- The moving lever of a spring-closed earthing clamp; it swings 23°.
- Datum: outer face of its back, x = 0 under the pivot, jaws toward −x. The pivot is an 8 mm pin, 26 mm from this face.
- Its ears turn between another lever's ears, whose inner faces are 34 mm apart and which overlap it out to 16.1 mm from the pivot.
- A spring coil, up to 28.2 mm long, sits between its ears on an arbor 28.5 mm long.
- At the jaw end it holds an insert 33.2 mm wide, on an M3 screw at x = −51.
- A fixed M8 screw passes through the back. Its axis crosses the outer face at x = −24.9 with the jaws shut and −35.8 fully open.
- A 17 mm ring round that screw presses on the back with up to 1,700 N, which bends the lever with 30 Nm.
- The hand pushes at up to x = 99.
- Wet, with solvent splashes; 6,000 a year.

Two widths conflict. The insert needs a channel 34 mm wide inside, but the ears must pass within 34 mm outside and still leave 28.5 mm for the coil's arbor. So each ear is pressed inward by a round step 2.4 mm deep. That leaves 0.4 mm to the outer ears and 29.2 mm for the spring and its arbor. The step's flat runs out to 16.1 mm from the pivot, as far as the ears overlap.

The screw's path asks for a slot, 9.5 mm wide and 21 mm long. Less this slot, the 2 mm channel has a modulus of about 90 mm³, so 30 Nm gives some 330 MPa, and more at the slot's edges. Soft stainless would yield, hence 420 hardened to 48 HRC.

At this volume a progressive die pays: it embosses, pierces and folds the soft strip. The ears are milled to outline after the step is pressed, and hardening follows the milling.

The part in CadQuery (millimetres):

```python
"""Upper lever."""

from math import cos, radians, sin, tan
import cadquery as cq

SHEET, BEND_R, WIDTH = 2, 3, 38  # 420 strip bends at 1.5 thicknesses; as wide as the spring needs
SLOPE = 10  # of each back to the middle plane, jaws shut
OPENING = 23  # degrees
JAW, HANDLE = 70.5, 99
PIVOT_H, EAR_R, EAR_FLANK = 26, 14.5, 74
NOSE_H, THROAT_H, GRIP_H, TAIL_H = 6, 11, 12.8, 6.8  # heights of the wall
THROAT_R, GRIP_R, TAIL_R = 11, 16, 20
TAIL_TAPER, TAIL_RUNOUT = 13, 7  # lengths from the tip
STEP_R, STEP_H, STEP_ROUND = 16.5, SHEET + 0.4, 1  # the upper ears are pressed in to clear the lower ones, out past where their flanks cross; the step ends a thickness from the bend
PIVOT_HOLE = 8.2
SLOT_W, SLOT_FRONT, SLOT_REAR = 9.5, 4.7, 5.5  # with the ring backed too far off, the slot's front end stops the lever on the spindle, the fixed M8 screw
FOLD = SHEET + BEND_R
INSERT_SCREW = -51
M3_HOLE = 3.4
SPINDLE_X = -29


def spindle_station(over, opened=0):
    """The x on a lever at which the spindle's axis is that much over its back."""
    slope = radians(SLOPE - opened)
    return (SPINDLE_X + (PIVOT_H + over) * sin(slope)) / cos(slope)


BACK_W = WIDTH - 2 * FOLD  # the flat between the bends
SLOT_FROM, SLOT_TO = spindle_station(0, OPENING) - SLOT_FRONT, spindle_station(0) + SLOT_REAR


def wall(thickness):
    """A lever's side wall, from the end of its bend up."""
    slant = tan(radians(EAR_FLANK))
    apex = PIVOT_H + EAR_R / cos(radians(EAR_FLANK))
    corners = [
        ((THROAT_H - apex) / slant, THROAT_H, THROAT_R),
        (0, apex, EAR_R),
        ((apex - GRIP_H) / slant, GRIP_H, GRIP_R),
        (HANDLE - TAIL_TAPER, TAIL_H, TAIL_R),
    ]
    outline = [(HANDLE - TAIL_RUNOUT, FOLD), *[c[:2] for c in corners[::-1]], (-JAW, NOSE_H), (-JAW, FOLD)]
    side = cq.Workplane("XZ", origin=(0, WIDTH / 2, 0)).polyline(outline).close().extrude(thickness)
    for x, z, radius in corners:
        corner = cq.selectors.NearestToPointSelector((x, (WIDTH - thickness) / 2, z))
        side = side.edges(corner).fillet(radius)
    return side


def trough(width, sheet, radius):
    """Half the section of a back, with the bend at its side."""
    fold = sheet + radius
    flat = width / 2 - fold
    diagonal = cos(radians(45))
    return (
        cq.Workplane("YZ", origin=(-JAW, 0, 0))
        .moveTo(0, 0)
        .lineTo(flat, 0)
        .threePointArc((flat + fold * diagonal, fold - fold * diagonal), (width / 2, fold))
        .lineTo(width / 2 - sheet, fold)
        .threePointArc((flat + radius * diagonal, fold - radius * diagonal), (flat, sheet))
        .lineTo(0, sheet)
        .close()
    )


def ear_step():
    """The round step that is pressed into a wall."""
    rim = STEP_R + STEP_H
    return (
        cq.Workplane("XZ")
        .polyline([(0, -SHEET / 2), (rim + 1, -SHEET / 2), (rim + 1, 0), (rim, 0), (STEP_R, STEP_H), (0, STEP_H)])
        .close()
        .revolve(360, (0, 0, 0), (0, 1, 0))
        .edges("%CIRCLE")
        .filter(lambda e: e.radius() < rim + 0.5)
        .fillet(STEP_ROUND)
    )


def channel():
    """The back and two walls, their ears pressed in."""
    step = ear_step().rotate((0, 0, 0), (1, 0, 0), 90).translate((0, WIDTH / 2, PIVOT_H))
    side = wall(SHEET).union(step.translate((0, -SHEET, 0))).cut(step).intersect(wall(WIDTH))
    back = trough(WIDTH, SHEET, BEND_R).extrude(JAW + HANDLE)
    # At the handle's tip the edge runs out through the bend, square to the sheet where it is cut flat
    runout = (
        cq.Workplane("YZ", origin=(HANDLE - TAIL_RUNOUT, BACK_W / 2, FOLD))
        .rect(2 * FOLD, 2 * FOLD, centered=False)
        .twistExtrude(TAIL_RUNOUT, -90, combine=False)
    )
    return side.union(back).cut(runout).mirror("XZ", union=True)


slot = (
    cq.Workplane("XY", origin=((SLOT_FROM + SLOT_TO) / 2, 0, 0))
    .slot2D(SLOT_TO - SLOT_FROM, SLOT_W)
    .extrude(SHEET)
)
screw_hole = cq.Workplane("XY", origin=(INSERT_SCREW, 0, 0)).circle(M3_HOLE / 2).extrude(SHEET)
pivot_hole = cq.Workplane("XZ", origin=(0, 0, PIVOT_H)).circle(PIVOT_HOLE / 2).extrude(WIDTH, both=True)

result = channel().cut(slot).cut(screw_hole).cut(pivot_hole)
```
